Flask racks stand on this moving top of an orbital shaker. Origin: centre of its top face; x right, y rearward.

- Racks sit on a flat top, 440 mm square over its edges. They latch into an opening in the middle of each side, 13 wide × 9.5 high, centred 15.5 mm below the top.
- Two M6 threads at (0, ±125).
- Four 14 mm posts support it at (±90, ±125), with M4 threads in their ends, screwed from above. Nothing may stand proud.
- Separate plastic corner pieces, glued in behind the skirts, close any gaps at the four corners.
- Load: 15 kg, spread, with 222 N sideways as the top circles at 15 mm radius and 300 rpm.
- A fixed deck lies 31 mm below the top face. No finger (12.5 mm) may get in between, and spills must fall clear of the posts.
- Low mass matters, as it has to be counterbalanced.
- Spills and 70% ethanol.
- Volume: 1,000 a year.

Every gram here needs counterweight, so I choose aluminium: 5052-H32, which folds well, laser-cut, bent and anodised.

Strength doesn't set the thickness. On the 130 mm overhang beyond the posts, 15 kg bends the sheet with 6.4 N mm per mm of width, about 3 N/mm². The M6 threads do: 3.42 mm gives them about three turns.

Skirts 24 mm deep stiffen the edges, carry the latch openings and leave 7 mm above the deck, too little for a finger. They also shed spills outside the posts. The inner bend radius is 3.8 mm, more than the thickness, so the bends don't crack. The openings start 3.5 mm below the end of the bend. That is about one thickness, where two (6.8 mm) are usual, so bending would pull finished openings out of shape: they are milled to size after bending, before anodising.

The four post holes are countersunk, so M4 heads lie flush under a rack. The corners are left open, which avoids welding.

The model, in OpenSCAD:

```openscad
// Table.

$fn = 96;

TABLE = 440;
SKIRT = 24;
TABLE_T = 3.42;
TABLE_R = 3.8;
TABLE_FLAT = TABLE / 2 - TABLE_R - TABLE_T;
LATCH = [13, 9.5];
LATCH_DOWN = 15.5;  // the latch openings end one thickness from the bend
POST_X = 90;
POST_Y = 125;
TABLE_HOLE = 6;  // the two free holes are tapped M6
POSTS = [for (x = [-POST_X, POST_X], y = [-POST_Y, POST_Y]) [x, y]];
SINK = 8.96;  // ISO 10642 M4 head
SUNK_HOLE = 4.8;  // the hole under an M4 head in sheet
eps = 0.01;

// One face of the folded sheet, from the right skirt over the top to the left one.
function face(radius) = let (step = 360 / $fn, z = -TABLE_R - TABLE_T) concat(
    [[TABLE_FLAT + radius, -SKIRT]],
    [for (a = [0:step:90]) [TABLE_FLAT + radius * cos(a), z + radius * sin(a)]],
    [for (a = [90:step:180]) [-TABLE_FLAT + radius * cos(a), z + radius * sin(a)]],
    [[-TABLE_FLAT - radius, -SKIRT]]
);

// Sheet of thickness t and inner radius r, with a skirt folded down at both ends.
module folded(t, r, length) {
    outer = face(r + t);
    inner = face(r);
    linear_extrude(length, center = true)
        polygon(concat(outer, [for (i = [len(inner) - 1:-1:0]) inner[i]]));
}

module latch_opening() {
    linear_extrude(2 * TABLE, center = true)
        translate([0, -LATCH_DOWN])
            offset(r = 1)
                square(LATCH - [2, 2], center = true);
}

module hole(d) {
    translate([0, 0, -TABLE_T - 1])
        cylinder(h = TABLE_T + 2, d = d);
}

module countersunk_hole() {
    hole(SUNK_HOLE);
    // 90 degree countersink
    translate([0, 0, -SINK / 2])
        cylinder(h = SINK / 2 + eps, r1 = 0, r2 = SINK / 2 + eps);
}

difference() {
    union() {
        for (turn = [0, 90])
            rotate([90, 0, turn])
                folded(TABLE_T, TABLE_R, 2 * TABLE_FLAT);
    }
    for (turn = [0, 90])
        rotate([90, 0, turn])
            latch_opening();
    for (p = POSTS)
        translate(p)
            countersunk_hole();
    for (y = [-POST_Y, POST_Y])
        translate([0, y])
            hole(TABLE_HOLE);
}
```
